In a robot's wrist, one cord has to turn from the forearm's direction down to a drum. A small grooved wheel does this.
- Pin: steel, 3 mm, fixed. The wheel turns on it, greased.
- Slot it runs in: 3.1 mm wide, with room for a radius of 4.6 mm round the pin.
- Cord: braided polyethylene, 0.8 mm. It bends through 87° and must leave about 3.5 mm ahead of the pin's axis to meet the drum.
- Cord pull: 157 N lasting, 490 N when the servo stalls.
- Motion: 20 mm of cord back and forth, slowly.
- The cord must not chafe or slip off.
- 40 a year.

With 157 N on both strands and an 87° bend, the pin carries 2 x 157 x sin 43.5° = 216 N. On a bore of 3.03 x 2.6 mm that is 27 MPa, lasting. A plastic wheel would creep under it, while greased brass on steel bears it at this slow motion. Free-cutting brass also lets me turn, groove and ream the wheel from bar in one chucking, so groove and bore run true to each other.

The wheel is 8.5 mm across and 2.6 wide, which leaves 0.25 mm at each side of the slot. The groove is 1 mm wide with a round floor, and carries the cord's middle at 3.7 mm radius. The cord then lies wholly below the rim and cannot climb into the gap beside the wheel.

Tumbling afterwards takes off every edge that could cut the braid.

The model, in build123d:

```python
"""Sheave."""

from build123d import *

CORD_D = 0.8
SHEAVE_D = 8.5
SHEAVE_W = 2.6
SHEAVE_BORE = 3.03
SHEAVE_R, SHEAVE_GROOVE = 3.7, 1

middle = SHEAVE_R + (SHEAVE_GROOVE - CORD_D) / 2
with BuildPart() as part:
    with BuildSketch(Plane.XZ):
        with Locations(((SHEAVE_BORE + SHEAVE_D) / 4, 0)):
            Rectangle((SHEAVE_D - SHEAVE_BORE) / 2, SHEAVE_W)
        SlotCenterPoint((middle + 1, 0), (middle, 0), SHEAVE_GROOVE, mode=Mode.SUBTRACT)
    revolve(axis=Axis.Z)

result = part.part
```
